A linear slide has a 25 mm wide slot along its top, through which the moving carriage reaches the tool. This part closes the slot ahead of and behind the carriage.

Datum: x from the motor housing's joint, y from the slot's middle.

- It lies on magnetic tapes at y ±12.5 to ±15, in a recess that ends at y ±15.3.
- M3 screws clamp it at x −4 and x 415.5, both at y ±9.5. The motor-end clamp is fastened first; the far end must find its own length.
- Support at the motor end begins at x −8.5; an end plate stands at x 420.
- The carriage lifts it 7.6 mm over a length of 85 mm, with a smallest radius of 50 mm, and this bow travels with every stroke.
- Dry, dusty air; 1,500 a year, in several lengths.

The strip must cling to magnets, resist rust and bend at every stroke. Hard-rolled 301 does all three, since cold rolling makes it magnetic. At 0.1 mm thick, the 50 mm radius bends it to 190,000 × 0.1 / (2 × 50) = 190 MPa. Doubling the thickness would double that stress.

A width of 30 mm covers both tapes fully and leaves 0.3 mm of play to each side of the recess.

Laser cutting suits several lengths, because a new stroke needs no tool. The piece is cut flat; the bow is elastic and belongs to wherever the carriage stands. It takes up about 1.8 mm of extra length.

The motor-end holes are 3.4 mm and fix the strip. The far holes are 4.5 mm, which lets it shift 0.75 mm either way before it is clamped. It ends 1 mm short of the end plate.

The part in OpenSCAD (millimetres):

```openscad
// Dust strip.

$fn = 96;

STROKE = 300;
SLIDER_X = 49;  // middle of the tool face
CLEARANCE = 3.4;  // M3
BASE_L = STROKE + 120;
STRIP_W = 30;
STRIP_T = 0.1;
// the strip's way over the slider
BOW_FOOT_R = 70;
BOW_CROWN_R = 50;
BOW_ANGLE = 20;
BOW_FLAT = 1;
BOW_HALF = (BOW_FOOT_R + BOW_CROWN_R) * sin(BOW_ANGLE) + BOW_FLAT * (cos(BOW_ANGLE) + 0.5);
BOW_H = (BOW_FOOT_R + BOW_CROWN_R) * (1 - cos(BOW_ANGLE)) + BOW_FLAT * sin(BOW_ANGLE);
BOW_STEPS = 40;  // segments per arc
STRIP_SCREW_Y = 9.5;
STRIP_SET_D = 4.5;  // the far holes, in which the strip finds its length before it is clamped
LID_FRONT_X = -4;
WALL_X = -8.5;  // face of the bearing wall
CLAMP_SCREW_X = BASE_L - 4.5;

STRIP_X0 = WALL_X;
STRIP_X1 = BASE_L - 1;
STRIP_HOLES = [
    for (h = [[LID_FRONT_X, CLEARANCE], [CLAMP_SCREW_X, STRIP_SET_D]], y = [-STRIP_SCREW_Y, STRIP_SCREW_Y])
        [h[0], y, h[1]]
];

eps = 0.01;

function reversed(points) = [for (i = [len(points) - 1 : -1 : 0]) points[i]];

// rising half of the bow, relative to the slider's middle
function half_bow(lift) = [
    for (i = [0 : BOW_STEPS])
        let (a = BOW_ANGLE * i / BOW_STEPS, r = BOW_FOOT_R - lift)
            [-BOW_HALF + r * sin(a), BOW_FOOT_R - r * cos(a)],
    for (i = [BOW_STEPS : -1 : 0])
        let (a = BOW_ANGLE * i / BOW_STEPS, r = BOW_CROWN_R + lift)
            [-BOW_FLAT / 2 - r * sin(a), BOW_H - BOW_CROWN_R + r * cos(a)]
];

// one face of the strip, from end to end
function run(lift) = [
    [STRIP_X0, lift],
    for (p = half_bow(lift)) [SLIDER_X + p[0], p[1]],
    for (p = reversed(half_bow(lift))) [SLIDER_X - p[0], p[1]],
    [STRIP_X1, lift]
];

module hole(d, depth) {
    translate([0, 0, -depth - eps])
        cylinder(d = d, h = depth + 2 * eps);
}

module strip() {
    difference() {
        rotate([90, 0, 0])
            linear_extrude(height = STRIP_W, center = true)
                polygon(concat(run(0), reversed(run(STRIP_T))));
        for (h = STRIP_HOLES)
            translate([h[0], h[1], STRIP_T])
                hole(h[2], STRIP_T);
    }
}

strip();
```
